Levelling rods on a palletizing robot swing on pins that stand out from one side of a lug. Design the pin.

- In order along it: two ball bearings, bore 20 mm, 12 mm wide each; a spacer 5 mm long; a lug 34 mm thick with a 20 H7 bore.
- The bearings' inner rings, the spacer and the lug must be clamped together as one stack. A plate on the lug's far face closes it, held by one M8 screw, set with thread lock, that reaches 12 mm into the pin.
- The inner rings are 27 mm across at their faces; the outer rings and seals must stay free.
- Stop impact puts 8.5 kN on the bearings, midway between them, 17 mm from the lug's face.
- The pin must come out for service. Dust and oil mist.
- 800 a year.

The pin is a cantilever. At the lug's face it bends with 8,500 × 17 = 144.5 N m, which gives 184 MPa in a 20 mm section. Mild steel would have little left for repeated blows, so I use tempered 42CrMo4, turned from bar.

The head is 26 mm across and 4 mm high. It bears on the inner ring and stays inside its 27 mm face, clear of the seal. The next 24 mm are 20.00 mm in diameter for the two bearings. The rest is 19.97 mm, so that it slides through spacer and lug and can be drawn again.

Below the head the pin is 62 mm long, while the stack measures 24 + 5 + 34 = 63 mm. That missing millimetre makes the screw clamp the stack and not the pin's own end. The M8 thread is 16 mm deep, and its hole ends well inside the lug, so the section that bends most is solid.

A plain head would leave nothing to hold the pin by when the screw is undone: once the stack is loose, the thread lock can turn pin and inner rings along with the screw. So the head has a hexagon socket for a key, 8 mm across flats and 5 mm deep, which is larger than the M8 screw's own. It is broached in a drilled hole of 8.2 mm, 7 mm deep, which leaves room for the chips. That hole ends 3 mm below the head's seat, 9 mm short of the load's line, where the pin hardly bends.

CAD program (OpenSCAD, mm):

```openscad
// Rod pin, head up. Z = 0 lies among the bearings, 11 below the head's seat and 18 above the lug's near face.

$fn = 96;
eps = 0.01;

lead = 0.5;  // lead-in chamfer on each outer corner

LUG_W = 34;
PIN_D = 20;
EYE_HALF = 16;
EYE_SHOULDER = 3;
BALL_W = 12;
CLIP_Z = EYE_SHOULDER - EYE_HALF + 2 * BALL_W;
PIN_HEAD_D = 26;
PIN_HEAD_H = 4;
SPACER_L = 5;
PIN_END = EYE_SHOULDER - EYE_HALF - SPACER_L - LUG_W + 1;  // short of the lug's face, so that the screw clamps the stack
PIN_FIT_D = PIN_D - 0.03;
PIN_FIT_TOP = EYE_SHOULDER - EYE_HALF - 1;
PIN_THREAD_D = 8;
PIN_THREAD_DEPTH = 16;
PIN_THREAD_PITCH = 1.25;
PIN_TOP = CLIP_Z + PIN_HEAD_H;
PIN_KEY = 8;  // hexagon socket that holds the pin while its screw is undone
PIN_KEY_DEPTH = 5;

module pin_body() {
    rotate_extrude()
        polygon([
            [0, PIN_END],
            [PIN_FIT_D / 2 - lead, PIN_END],
            [PIN_FIT_D / 2, PIN_END + lead],
            [PIN_FIT_D / 2, PIN_FIT_TOP],
            [PIN_D / 2, PIN_FIT_TOP + 1],  // from a fit to a free diameter
            [PIN_D / 2, CLIP_Z],
            [PIN_HEAD_D / 2 - lead, CLIP_Z],
            [PIN_HEAD_D / 2, CLIP_Z + lead],
            [PIN_HEAD_D / 2, PIN_TOP - lead],
            [PIN_HEAD_D / 2 - lead, PIN_TOP],
            [0, PIN_TOP]
        ]);
}

// Tapped hole, drawn at the thread's size, then the core hole
module pin_thread() {
    translate([0, 0, PIN_END - eps]) {
        cylinder(d = PIN_THREAD_D, h = PIN_THREAD_DEPTH + eps);
        cylinder(d = PIN_THREAD_D - PIN_THREAD_PITCH,
                 h = PIN_THREAD_DEPTH + 2 * PIN_THREAD_PITCH + eps);
    }
}

module pin_key() {
    // drilled first, with room for the broach's chips
    translate([0, 0, PIN_TOP - PIN_KEY_DEPTH - 2])
        cylinder(d = PIN_KEY + 0.2, h = PIN_KEY_DEPTH + 2 + eps);
    translate([0, 0, PIN_TOP - PIN_KEY_DEPTH])
        cylinder(d = PIN_KEY / cos(30), h = PIN_KEY_DEPTH + eps, $fn = 6);
}

difference() {
    pin_body();
    pin_thread();
    pin_key();
}
```
